A worm gearbox hangs under the deck of a field robot. Between each of its two foot strips and the hanger plate above there is a gap of 33.46 mm to fill.
- Foot strip: 120 long, 22 wide. Two 8.5 mm holes lie 40 mm either side of its middle, 3.5 mm off its centre line.
- Gearbox and hanger are painted steel or aluminium. The hanger has matching 9 mm holes. M8 screws pass from hanger to foot and are tightened to about 12 kN.
- The chain drive adds up to 2.5 kN of pull at one screw.
- The gearbox sheds too little heat by itself: 75 W must pass up through each strip with less than 10 K of drop.
- Up to 100 °C, with splashed mud.
- 100 a year.

Heat decides the shape. Distance tubes round the screws would hold the load: four of them, 20 mm across, give about 1,000 mm² in all, and 150 W would drop 30 K over them. A solid aluminium bar covers nearly the whole strip instead.

The bar is 110 × 22 × 33.46 mm. Less its holes it has 2,290 mm² of section, so it conducts 0.167 × 2,290 / 33.46 = 11.4 W/K, and 75 W drops 6.6 K. The two screws press it with 24,000 / 2,290 = 10 MPa.

The joints at its two ends count too. Paint 0.06 mm thick, at 0.0002 W/mm K, would drop 75 × 0.06 / (0.0002 × 2,290) = 9.8 K at each end, and the whole would miss the limit with 26 K. So the foot and the hanger must be bare where the bar lies, with thermal paste on both joints. Paste and anodising, together about 0.04 mm at 0.001 W/mm K, then drop 1.3 K at each end, and the whole drops 6.6 + 2.6 = 9.2 K.

It is cut from 6061 flat bar and faced on both sides, because flat contact faces matter as much for the heat as for the height. The two 9 mm holes lie 3.5 mm off the middle, like the foot's, so that the bar sits squarely on the strip. It is anodised against the mud.

The part in OpenSCAD (millimetres):

```openscad
// Riser. y runs away from the gearbox's middle.

$fn = 96;
eps = 0.01;

LEFT = -1;
RIGHT = 1;
SIDES = [LEFT, RIGHT];
CLEAR_8 = 9;
CELL = 20;  // 20-series, slot 6
CELLS = 4;
CORES_20 = [for (k = [0 : CELLS - 1]) (k - 1.5) * CELL];
DECK_Z = 520;
PLANK = CELL * CELLS;
PLANKS = 11;
PLANK_GAP = 0.5;  // takes the extrusion's tolerance, and drains the floor
PLANK_PITCH = PLANK + PLANK_GAP;
HALF_LENGTH = (CELL + PLANKS * PLANK_PITCH) / 2;
WALL_X = -HALF_LENGTH + CELL;
ROOF_Z = DECK_Z - CELL;
DECK_XS = [for (k = [0 : PLANKS - 1]) WALL_X + PLANK_GAP + PLANK / 2 + k * PLANK_PITCH];
RAIL = 7.94;
AXLE_X = 420;
AXLE_Z = 155;
HANGER_SLOTS = [for (k = [PLANKS - 2, PLANKS - 1], c = [1, 3]) DECK_XS[k] + CORES_20[c]];  // the gearbox hangs in the middle of these four
GEAR_X = (HANGER_SLOTS[0] + HANGER_SLOTS[3]) / 2;
CHAIN_CENTRES = 217.4;
GEAR_Z = AXLE_Z + sqrt(pow(CHAIN_CENTRES, 2) - pow(AXLE_X - GEAR_X, 2));
GEAR_TOP = 84;
GEAR_FEET = [for (a = SIDES, b = SIDES) [a * 40, b * 35]];
HANGER = RAIL;
SHIM = 0.91;
SHIMS = 6;
HANGER_Z = ROOF_Z - SHIMS * SHIM - HANGER;
RISER = [110, 22, HANGER_Z - GEAR_Z - GEAR_TOP];  // solid bars that lead heat from the gearbox's feet to the hanger; the shims lie between hanger and deck
RISER_OFFSET = 3.5;
RISER_SCREWS = [for (i = [0, 2]) [GEAR_FEET[i][0], RISER_OFFSET]];

difference() {
    translate([-RISER[0] / 2, -RISER[1] / 2, 0])
        cube(RISER);
    for (p = RISER_SCREWS)
        translate([p[0], p[1], -eps])
            cylinder(d = CLEAR_8, h = RISER[2] + 2 * eps);
}
```
